A micro servo lies on the palm plate of a robotic hand and swings a horn over some screw heads. It sits too low. One spacer is wanted under each of its two ears, the same piece at both.

- Ear holes: 28 mm apart, for M2 screws that pass on into the plate. The ears are 12 mm wide.
- Servo body: 22.6 mm long between the ears, so its end is 2.7 mm from each hole.
- The servo's lead, 3.8 mm wide at its root, leaves one end 12 mm below the ears' underside and must pass down beside the body as the servo goes in.
- The horn's lowest point, the end of its rod screw, is 12.4 mm above the ears' underside; the screw heads rise 13.3 mm above the plate. At least 1 mm must stay free.
- Rod pull on the horn: 22 N.
- 1,600 a year.

The horn misses its clearance by 1.9 mm, so 3 mm sheet is enough: 12.4 + 3 − 13.3 = 2.1 mm remains free. Acrylic serves, because the screws only squeeze the block, and a laser cuts it in one go.

The block is 5.2 x 10 mm. It clears the servo's body by 0.1 mm and stays within the ear's width.

Its screw hole is a keyhole. The 2.2 mm hole opens towards the servo through a mouth 4 mm wide, which is the path for the lead. At the other ear the same block is simply turned round, and its mouth stays empty. Beyond the screw 1.5 mm of material remains, and 3 mm at each side of the mouth.

The part in FreeCAD (millimetres):

```python
"""Ear block. Raises the servo so that its horn clears the screw heads."""

import FreeCAD as App
import Part
from FreeCAD import Vector

PLATE_T = 3  # acrylic sheet
M2 = 2
CLEAR = {M2: 2.2}
WINDOW_PLAY = 0.5  # the servo's body stands in a window of the palm plate, which is longer by this
LEAD_NOTCH = (4, 1.1)  # at the end of each servo's window, for the root of its lead: width, depth
MICRO_L = 22.6
EAR_PITCH = 28
EAR_BLOCK = (5.2, 10)


def rounded_plate(length, width, radius, x=0):
    """A plate centred on (x, 0), with its upright edges rounded."""
    plate = Part.makeBox(length, width, PLATE_T, Vector(x - length / 2, -width / 2, 0))
    upright = [e for e in plate.Edges if e.BoundBox.ZLength > PLATE_T / 2]
    return plate.makeFillet(radius, upright)


def lead_notch():
    """The screw hole, which is the origin, and the lead's mouth from it to the block's edge; the servo lies towards -x."""
    width, depth = LEAD_NOTCH
    web = (EAR_PITCH - MICRO_L - WINDOW_PLAY) / 2
    mouth = rounded_plate(2 * depth, width, 0.6, -web)
    r = CLEAR[M2] / 2
    slot = Part.Wire([
        Part.LineSegment(Vector(-web, -r, 0), Vector(0, -r, 0)).toShape(),
        Part.Arc(Vector(0, -r, 0), Vector(r, 0, 0), Vector(0, r, 0)).toShape(),
        Part.LineSegment(Vector(0, r, 0), Vector(-web, r, 0)).toShape(),
        Part.LineSegment(Vector(-web, r, 0), Vector(-web, -r, 0)).toShape(),
    ])
    return mouth.fuse(Part.Face(slot).extrude(Vector(0, 0, PLATE_T))).removeSplitter()


block = rounded_plate(*EAR_BLOCK, 0.6).cut(lead_notch()).removeSplitter()

result = block
Part.show(result)
```
